Under each arm of a racing drone sits a small light board, and something has to go between the two. The board is 21.4 × 7.9 mm with a flat back. The arm's underside is flat and 8 mm wide, and both share one centreline. Beside the arm the board has a tab, 6 mm wide, that reaches 6.5 mm from that centreline, and a pin header passes through it. The header's plastic block begins 4.3 mm from the centreline, and nothing may press on it.

The board and its lights weigh about half a gram. They must not buzz against the arm while the motors run. Tape will later be wound round both ends, so this part only has to hold the board meanwhile and cushion it afterwards. Allow no more than 1 mm between board and arm. Four to a craft makes 8,000 a year.

A thin layer of foam, sticky on both faces, holds the board during assembly and then damps it. It is die-cut from sheet, since the shape is a plain rectangle and the number is high enough for a simple knife.

The pad is 20 × 7 mm. That covers most of the board's back and stays 0.7 mm inside its ends and 0.45 mm inside its sides, so a slightly crooked pad does not show or collect dust. Its edge is 3.5 mm from the centreline, 0.8 mm clear of the header's block.

Foam 0.5 mm thick uses half of the allowed gap, which keeps the board close under the arm. The corners have a 1 mm radius, so they do not lift when the backing is peeled off.

The part in OpenSCAD (millimetres):

```openscad
// LED board pad.

$fn = 96;

foam_t = 0.5;
lamp_pad = [20, 7, 1];  // length, width, corner radius
outline = lamp_pad;
thickness = foam_t;

module rectangle_rounded(length, width, radius) {
    offset(r = radius)
        square([length - 2 * radius, width - 2 * radius], center = true);
}

linear_extrude(height = thickness)
    rectangle_rounded(outline[0], outline[1], outline[2]);
```
